- Three a year, for a 1.4 kg indoor robot; each turns on a gearmotor's output shaft.
- Datum: the wheel's mid-plane, z outward along the axle.
- Shaft: plastic, 7 mm round with two flats 4.8 mm apart. It ends at z = 1 and has a pilot hole for a 2.2 mm self-tapping screw, 6.5 long, with a 4.2 mm head.
- The gearbox face is at z = -7, and the frame beside the tyre is at z = -5.8.
- Tyre: a rubber O-ring of 52 mm bore and 7 mm cord. Fitted, it must measure about 69 mm across.
- Load: 14 N at worst, and 0.37 N m at motor stall.
- The wheel must come off for a new tyre, and must not rattle on its shaft.

An O-ring makes a cheap tyre if the wheel gives it a round groove. The groove's floor is 55 mm across, so the ring is stretched by 3 mm and holds itself, and the outside comes to about 69 mm.

I print the wheel in PA12, which makes groove, web and hub in one piece without tooling. Printing is too coarse for the shaft, so the socket is milled afterwards: 0.04 mm smaller than the shaft, a push fit without rattle. It is 7 mm deep. At stall the flats press on it with about 13 MPa at their edges, which nylon takes.

The hub is 11 mm across and leaves 2 mm round the socket. It reaches z = -6, 1 mm short of the gearbox. The screw's head sits in a recess and clamps 1.2 mm of hub against the shaft's end. Five windows lighten the 2.4 mm web. The rim is 7.6 mm wide, which leaves 2 mm to the frame.

The model, in build123d:

```python
"""Wheel."""

import math
from build123d import *

def polar(radius, angle, centre=(0, 0)):
    return centre[0] + radius * math.cos(math.radians(angle)), centre[1] + radius * math.sin(math.radians(angle))


WHEEL_D, WHEEL_W, TYRE_CORD = 69, 7.6, 7
AXLE_Z = WHEEL_D / 2
RIM_R, RIM_IN_R, WEB_T, SPOKES, SPOKE_GAP, WINDOW_IN_R = 28.6, 26.2, 2.4, 5, 36, 17.5
HUB_D, HUB_END, HUB_HOLE_R, HUB_HOLE_D, HUB_SEAT = 11, -6, 8.5, 3, 2.2
AXLE_D, AXLE_FLATS, AXLE_END, AXLE_GRIP = 7, 4.8, 1, 0.04  # double-flat shaft of the gearmotor, on which the wheel is a push fit
WHEEL_SCREW_HOLE = 2.7
CUT = Mode.SUBTRACT


def level(z):
    return Plane.XY.offset(z)


def turned(outline):
    """A body of revolution about z from its (radius, z) outline."""
    with BuildPart() as body:
        with BuildSketch(Plane.XZ):
            Polygon(*outline, align=None)
        revolve(axis=Axis.Z)
    return body.part


def double_flat(d, flats):
    """A round of that diameter, with flats toward +y and -y."""
    with BuildSketch() as outline:
        Circle(d / 2)
        Rectangle(2 * d, flats, mode=Mode.INTERSECT)
    return outline.sketch


with BuildPart() as wheel:
    half = [(0, WEB_T / 2), (RIM_IN_R, WEB_T / 2), (RIM_R - 1.2, WHEEL_W / 2), (RIM_R, WHEEL_W / 2)]
    add(turned(half + [(r, -z) for r, z in reversed(half)]))
    Torus(AXLE_Z - TYRE_CORD / 2, TYRE_CORD / 2, mode=CUT)
    with BuildSketch(level(HUB_END)):
        Circle(HUB_D / 2)
    extrude(amount=WHEEL_W / 2 - HUB_END)
    with BuildSketch():
        Circle(RIM_IN_R)
        Circle(WINDOW_IN_R, mode=CUT)
        Polygon((0, 0), polar(WHEEL_D, -90 - SPOKE_GAP / 2), polar(WHEEL_D, -90 + SPOKE_GAP / 2), align=None, mode=Mode.INTERSECT)
    opening = extrude(amount=WHEEL_W, both=True, mode=Mode.PRIVATE)
    with PolarLocations(0, SPOKES):
        add(opening, mode=CUT)
    with PolarLocations(HUB_HOLE_R, 4):
        Hole(HUB_HOLE_D / 2)
    with BuildSketch(level(HUB_END)):
        add(double_flat(AXLE_D - AXLE_GRIP, AXLE_FLATS - AXLE_GRIP), rotation=90)
    extrude(amount=AXLE_END - HUB_END, mode=CUT)
    chamfer(wheel.faces().sort_by(Axis.Z)[0].inner_wires()[0].edges(), 0.5)
    with Locations((0, 0, WHEEL_W / 2)):
        CounterBoreHole(WHEEL_SCREW_HOLE / 2, 3.1, WHEEL_W / 2 - HUB_SEAT)

result = wheel.part
```
